This gear wheel drives the hollow input of a robot's base reducer, in fluid grease, at up to 835 rpm and 35 N m both ways. The input's end face is the datum: its rim is 74 mm across, with six M5 threads on a 64 mm circle, and a fixed 50 mm tube passes through the middle. The pinion has 22 teeth of module 2, thinned by 0.18 mm, stands 100 mm off the axis and covers from 4.5 mm below the datum to 13.5 mm above; tolerances can bring it 0.23 mm nearer. The reducer's case lies 8 mm below the datum, the chamber's roof 20 mm above, and its wall at a radius of 88 mm. Output is 500 robots a year, with one wheel in each.

A centre distance of 100 mm at module 2 asks for 100 teeth in all, so the wheel has 78 and is 160 mm across the tips, 8 mm clear of the wall.

The tooth force is 35 / 0.078 = 450 N. On a 14 mm face that bends the teeth by about 450 / (14 × 2 × 0.43) = 37 MPa. Heat-treated 42CrMo4 carries this without hardening after cutting, so there is no distortion to grind out. The blank is turned and drilled, then hobbed.

If the pinion comes 0.23 mm nearer, it takes 0.17 mm of backlash. I thin these teeth by 0.08 mm, which leaves about 0.09 mm.

A recess of 74 mm, 3 mm deep, centres the wheel on the input and keeps the whole face within the pinion's width. The 54 mm bore clears the tube by 2 mm.

CAD program (build123d, mm):

```python
"""Gear wheel on the base reducer's input. Z points up from the wheel's recessed face, which lies 3 mm below the input's end face."""

import math
from collections import namedtuple
from build123d import *

LEAD_IN = 0.5
CORD_GROOVE = (1.6, 2.7)
FACE_CORD, FACE_GROOVE = 2.5, (1.9, 3.3)
PITCH = {3: 0.5, 4: 0.7, 5: 0.8, 6: 1, 8: 1.25, 10: 1.5}
CLEARANCE = {3: 3.4, 4: 4.5, 5: 5.5, 6: 6.6, 8: 9, 10: 11, 16: 18}
Bolts = namedtuple("Bolts", "circle count m start", defaults=(0,))
Reducer = namedtuple("Reducer", "out_d out_bolts body_d body flange_d flange bolts in_d in_end bore in_bolts ratio")
R1 = Reducer(152, Bolts(116, 9, 10, 30), 182, (8, 70), 222, (30, 50), Bolts(204, 8, 10, 22.5), 74, 78, 53, Bolts(64, 6, 5), 32.54)
GEAR_MODULE = 2
WHEEL_TEETH = 78
WHEEL_BACKLASH = 0.08
UP = (Align.CENTER, Align.CENTER, Align.MIN)
DOWN = (Align.CENTER, Align.CENTER, Align.MAX)
WAYS = {"+X": (1, 0, 0), "-X": (-1, 0, 0), "+Y": (0, 1, 0), "-Y": (0, -1, 0), "+Z": (0, 0, 1), "-Z": (0, 0, -1)}


def facing(way, x=0, y=0, z=0):
    """The plane through a point that looks along one of the six ways."""
    return Plane((x, y, z), WAYS["+Y" if "X" in way else "+X"], WAYS[way])


def polar(r, angle):
    return r * math.cos(math.radians(angle)), r * math.sin(math.radians(angle))


def circle_of(bolts):
    return [polar(bolts.circle / 2, bolts.start + 360 * k / bolts.count) for k in range(bolts.count)]


def corners_of(w, h):
    return [(-w / 2, -h / 2), (w / 2, -h / 2), (w / 2, h / 2), (-w / 2, h / 2)]


def wrap(circles, grow=0):
    """The outline of a band drawn counter-clockwise round circles (x, y, r); a negative radius hollows it."""
    rounds = [(Vector(x, y), r + grow) for x, y, r in circles]
    pairs = list(zip(rounds, rounds[1:] + rounds[:1]))
    normals = [math.degrees(math.atan2((b - a).Y, (b - a).X) - math.acos((ra - rb) / (b - a).length)) for (a, ra), (b, rb) in pairs]
    with BuildSketch() as band:
        with BuildLine():
            for ((a, ra), (b, rb)), before, after in zip(pairs, normals[-1:] + normals, normals):
                sweep = (after - before) % 360 - (360 if ra < 0 else 0)
                ThreePointArc(*[a + polar(ra, before + part * sweep) for part in (0, 0.5, 1)])
                Line(a + polar(ra, after), b + polar(rb, after))
        make_face()
    return band.sketch


def outline(*corners):
    """A polygon of corners (x, y) or (x, y, radius)."""
    with BuildSketch() as sketch:
        with BuildLine():
            Polyline([corner[:2] for corner in corners], close=True)
        make_face()
        for x, y, radius in (corner for corner in corners if len(corner) == 3):
            fillet(sketch.vertices().sort_by_distance((x, y, 0))[0], radius)
    return sketch.sketch


def oblong(x0, x1, y0, y1, radius):
    return outline((x0, y0, radius), (x1, y0, radius), (x1, y1, radius), (x0, y1, radius))


def spun(plane, *corners):
    """A body of revolution about the plane's normal, from corners (r, height) or (r, height, radius)."""
    with BuildPart() as body:
        revolve(Plane.XZ * outline(*corners), Axis.Z)
    return plane * body.part


Flat = namedtuple("Flat", "plane w h stock corner", defaults=(0,))
Seat = namedtuple("Seat", "plane d depth cored fit in_line", defaults=(0, False, False))  # in line: finished through the seat opposite
Drilled = namedtuple("Drilled", "plane spots d depth sunk reamed blind", defaults=(None, False, False))
Tapped = namedtuple("Tapped", "plane spots m depth through pitch", defaults=(False, None))
Notch = namedtuple("Notch", "plane spots d")
RingGroove = namedtuple("RingGroove", "plane bore")
Keyseat = namedtuple("Keyseat", "plane key")


def tap_drill(tapped):
    """Diameter and depth of the hole under a thread."""
    pitch = tapped.pitch or PITCH[tapped.m]
    return round(tapped.m - pitch + 0.01, 1), tapped.depth + (0 if tapped.through else 3 * pitch)


def machine(cuts):
    """Takes the features out of the piece that is being built."""
    for cut in cuts:
        if isinstance(cut, Flat):
            area = oblong(-cut.w / 2, cut.w / 2, -cut.h / 2, cut.h / 2, cut.corner) if cut.corner else outline(*corners_of(cut.w, cut.h))
            extrude(cut.plane * area, amount=cut.stock, dir=cut.plane.z_dir, mode=Mode.SUBTRACT)
        elif isinstance(cut, Seat):
            r = cut.d / 2
            mouth = [(r, -LEAD_IN), (r + LEAD_IN, 0)] if cut.fit else [(r, 0)]
            add(spun(cut.plane, (0, 0), (0, -cut.depth), (r, -cut.depth), *mouth), mode=Mode.SUBTRACT)
        elif isinstance(cut, Keyseat):
            extrude(cut.plane * wrap([(0, side * (cut.key.length - cut.key.w) / 2, cut.key.w / 2) for side in (-1, 1)]), amount=cut.key.sunk, dir=-cut.plane.z_dir, mode=Mode.SUBTRACT)
        elif isinstance(cut, RingGroove):
            depth, width = FACE_GROOVE
            add(spun(cut.plane, *[((cut.bore + FACE_CORD) / 2 + r, z) for r, z in corners_of(width, 2 * depth)]), mode=Mode.SUBTRACT)
        else:
            with Locations([cut.plane.location * Pos(*spot) for spot in cut.spots]):
                if isinstance(cut, Notch):
                    Cone(0, cut.d / 2, cut.d / 2, align=DOWN, mode=Mode.SUBTRACT)
                elif isinstance(cut, Tapped):
                    Cylinder(cut.m / 2, cut.depth, align=DOWN, mode=Mode.SUBTRACT)
                    if not cut.through:
                        d, depth = tap_drill(cut)
                        Cylinder(d / 2, depth, align=DOWN, mode=Mode.SUBTRACT)
                else:
                    Cylinder(cut.d / 2, cut.depth, align=DOWN, mode=Mode.SUBTRACT)
                    if cut.sunk:
                        Cylinder(cut.sunk[0] / 2, cut.sunk[1], align=DOWN, mode=Mode.SUBTRACT)


Turned = namedtuple("Turned", "outside inside groove edge ring nose heel root", defaults=(None, None, LEAD_IN, None, None, None, None))


def contour(steps, edge, side):
    """Points (r, z) of a stepped outside (side 1) or bore (side -1), with its outer corners chamfered."""
    points, start = [], 0
    for k, (d, end) in enumerate(steps):
        for z, other, way in ((start, k - 1, 1), (end, k + 1, -1)):
            drop = side * (d - steps[other][0]) / 2 if 0 <= other < len(steps) else 2 * edge
            c = min(edge, drop / 2, (end - start) / 4) if d and drop > 0.3 else 0
            points += [(d / 2 - side * c, z), (d / 2, z + way * c)][::way] if c else [(d / 2, z)]
        start = end
    return points


def outer_contour(piece):
    points = contour(piece.outside, piece.edge, 1)
    if piece.nose:
        (d, end), (length, tip) = piece.outside[-1], piece.nose
        points[-2:] = (d / 2, end - length), (tip / 2, end)
    if piece.heel:
        (d, _), (length, tip) = piece.outside[0], piece.heel
        points[:2] = (tip / 2, 0), (d / 2, length)
    if piece.root:
        points[-3] += (piece.root,)
    return points


def cord_groove(d, z):
    """Cuts the groove for an O-ring into a spigot."""
    with Locations((0, 0, z - CORD_GROOVE[1] / 2)):
        add(make_ring(d - 2 * CORD_GROOVE[0], d + 1, CORD_GROOVE[1]), mode=Mode.SUBTRACT)


def turn(piece):
    """Adds a turned body to the piece that is being built."""
    length = piece.outside[-1][1]
    add(spun(Plane.XY, (0, 0), *outer_contour(piece), (0, length)))
    run = []
    for r, z in [*contour(piece.inside or [], piece.edge, -1), (0, length)]:
        if r:
            run.append((r, z))
        elif run:
            add(spun(Plane.XY, (0, run[0][1]), *run, (0, run[-1][1])), mode=Mode.SUBTRACT)
            run = []
    if piece.groove:
        d, z, width = piece.groove
        with Locations((0, 0, z)):
            Cylinder(d / 2, width, align=UP, mode=Mode.SUBTRACT)
    if piece.ring:
        cord_groove(piece.outside[0][0], piece.ring)


def flank(teeth, module, play):
    """Radius and half angle of an involute tooth from root to tip."""
    pitch, pressure = teeth * module / 2, math.radians(20)
    base, root, tip = pitch * math.cos(pressure), pitch - 1.25 * module, pitch + module
    half = (math.pi * module / 2 - play) / (2 * pitch) + math.tan(pressure) - pressure
    low = max(base, root)
    radii = [root] * (root < base) + [low, (low + tip) / 2, tip]
    angles = [math.acos(min(base / r, 1)) for r in radii]
    return [(r, math.degrees(half - math.tan(a) + a)) for r, a in zip(radii, angles)]


def gear_outline(teeth, play, grow=0):
    side, step = [(r + grow, half) for r, half in flank(teeth, GEAR_MODULE, play)], 360 / teeth
    edges = []
    for k in range(teeth):
        rising, falling = ([polar(r, k * step + way * half) for r, half in side] for way in (-1, 1))
        for points in (rising, falling):
            edges += [Edge.make_three_point_arc(*points[-3:])] + [Edge.make_line(*points[:2])] * (len(points) - 3)
        edges += [Edge.make_line(rising[-1], falling[-1]), Edge.make_line(falling[0], polar(side[0][0], (k + 1) * step - side[0][1]))]
    return Face(Wire(edges))


WHEEL_PILOT, WHEEL_T = 3, 14
WHEEL = Turned([(GEAR_MODULE * (WHEEL_TEETH + 2), WHEEL_T)], [(R1.in_d, WHEEL_PILOT), (R1.bore + 1, WHEEL_T)])
WHEEL_CUTS = [Drilled(facing("+Z", z=WHEEL_T), circle_of(R1.in_bolts), CLEARANCE[5], WHEEL_T - WHEEL_PILOT)]


def make_ring(bore, outside, width):
    """Washer, spacer, seal or bearing ring."""
    with BuildPart() as ring:
        Cylinder(outside / 2, width, align=UP)
        Hole(bore / 2)
    return ring.part


with BuildPart() as wheel:
    turn(WHEEL)
    extrude(gear_outline(WHEEL_TEETH, WHEEL_BACKLASH), amount=50, both=True, mode=Mode.INTERSECT)
    machine(WHEEL_CUTS)

result = wheel.part
```
